A floor stand for a car-charging box has two uprights of 40 mm square slotted profile, 200 mm apart between centres, and needs cross members to keep them parallel, two a year. Each is held by one M8 × 45 screw at either end, which passes through the upright on its centre line and reaches 17 mm beyond the upright's inner face. A 100 N sideways pull on the charging plug, about 1 m up, puts some 15 N·m of bending on each joint, and the stand is used indoors.

The gap between the uprights is 200 − 40 = 160 mm, so that is the length. Using the uprights' own kind of 40 mm profile gives flush faces and the widest footing for a joint with a single screw.

That footing matters, because the screw resists bending only by holding the end face flat. Over half the profile's width, 15 N·m adds 15 / 0.020 = 750 N to the screw, far below what an M8 can clamp.

The 6063-T6 section is sold by the metre and already has a 6.8 mm core hole, which is the right size to tap M8. I saw both ends square and tap them 24 mm deep, leaving 7 mm beyond the screw's tip. No bracket or cross-drilling is needed.

The part in CadQuery (millimetres):

```python
"""Stand rung."""

import cadquery as cq

GRID = 40
UPRIGHT_X = 100
RUNG_L = 2 * UPRIGHT_X - GRID
SLOT_FLOOR = 8
GRID_LIP = 4


def slotted_bar(length):
    """Slot 8 profile on the 40 mm grid."""
    bar = cq.Workplane("XY").rect(GRID, GRID).extrude(length).edges("|Z").fillet(4)
    side = [(GRID / 2, 4.1), (GRID / 2 - GRID_LIP, 4.1), (GRID / 2 - GRID_LIP, 10), (11.5, 10), (SLOT_FLOOR, 6.6)]
    slot = (
        cq.Workplane("XY")
        .polyline(side + [(x, -y) for x, y in reversed(side)])
        .close()
        .extrude(length)
    )
    for a in (0, 90, 180, 270):
        bar = bar.cut(slot.rotate((0, 0, 0), (0, 0, 1), a))
    core = cq.Workplane("XY").circle(3.4).extrude(length)
    corners = (
        cq.Workplane("XY")
        .rarray(30, 30, 2, 2)
        .rect(5.5, 5.5)
        .extrude(length)
        .edges("|Z")
        .fillet(1.5)
    )
    return bar.cut(core).cut(corners)


rung = slotted_bar(RUNG_L)
for end in ("<Z", ">Z"):
    rung = rung.faces(end).workplane(origin=(0, 0, 0)).hole(8, 24)

result = rung
```
